This short shaft takes the drive of a robot's last axis from a mitre gear to a toothed belt. Distances run along it from the gear's apex. The gear, bore 30, fills 20 to 42 mm, with a 5 mm keyway for a low key from 25 mm on; a 2 mm shim follows. Ball bearings 30 × 47 × 9 sit at 44 to 53 and 105 to 114 mm, and a 30 × 42 × 7 lip seal runs between 55 and 62 mm. The belt pulley, bore 15 with a 5 mm keyway, fills 117 to 137 mm. An M4 set screw in each hub holds it along the shaft: the gear's bears on the Ø30, the pulley's on its key. Peak torque is 18.6 N m, speed 3,100 rpm, with grease on the gear's side. The robot needs one, or 1,000 a year.

Round steps on one axis make this a turned part. The steel is 42CrMo4, because one band must be hardened while the shaft stays tough elsewhere.

The lip rubs at π × 0.030 × 3,100 / 60 = 4.9 m/s. The track from 53 to 62 mm is therefore hardened, and the Ø30 journal is ground for seal and bearings.

A Ø35 collar, 3 mm wide, stands between the second bearing and the pulley and locates both. At the other end the gear is drawn up to its shim and the first bearing.

The pulley's end is the weakest place. Its key seat is 3 mm deep and leaves about Ø12 of the Ø15, where 18.6 N m gives 55 MPa in shear. The gear's key is the low pattern, sunk only 1.9 mm. The shaft ends 1 mm beyond the pulley.

CAD program (CadQuery, mm):

```python
"""A6 cross shaft."""

import cadquery as cq

LEAD_IN = 0.8
# width, length, sunk
SHAFT_KEY = (5, 16, 3)
LOW_KEY = (5, 16, 1.9)  # DIN 6885-3, under the mitre gear
MITRE_FRONT = 20
MITRE_BACK = 42
MITRE_KEYWAY = 25  # in the large bore the keyway ends here and leaves the rim under the toe whole
CART_TO = 114
QUILL_D = 30
COLLAR_D = 35
COLLAR_TO = 117
SHAFT_D = 15
WRIST_PULLEY_W = 20
INNER_BELT = COLLAR_TO
SHAFT_END = INNER_BELT + WRIST_PULLEY_W + 1


def key_seat(key, d, z):
    """The cutter for a key's seat on the +x side at a diameter and z."""
    width, length, sunk = key
    return (
        cq.Workplane("YZ", origin=(d / 2 - sunk, 0, z))
        .slot2D(length, width, 90)
        .extrude(sunk + 1)
    )


shaft = (
    cq.Workplane("XZ")
    .polyline([
        (0, MITRE_FRONT),
        (QUILL_D / 2 - LEAD_IN, MITRE_FRONT),
        (QUILL_D / 2, MITRE_FRONT + LEAD_IN),
        (QUILL_D / 2, CART_TO),
        (COLLAR_D / 2 - LEAD_IN, CART_TO),
        (COLLAR_D / 2, CART_TO + LEAD_IN),
        (COLLAR_D / 2, COLLAR_TO - LEAD_IN),
        (COLLAR_D / 2 - LEAD_IN, COLLAR_TO),
        (SHAFT_D / 2, COLLAR_TO),
        (SHAFT_D / 2, SHAFT_END - LEAD_IN),
        (SHAFT_D / 2 - LEAD_IN, SHAFT_END),
        (0, SHAFT_END),
    ])
    .close()
    .revolve(360, (0, 0, 0), (0, 1, 0))
    .cut(key_seat(LOW_KEY, QUILL_D, (MITRE_KEYWAY + MITRE_BACK) / 2))
    .cut(key_seat(SHAFT_KEY, SHAFT_D, INNER_BELT + 10))
)

result = shaft
```
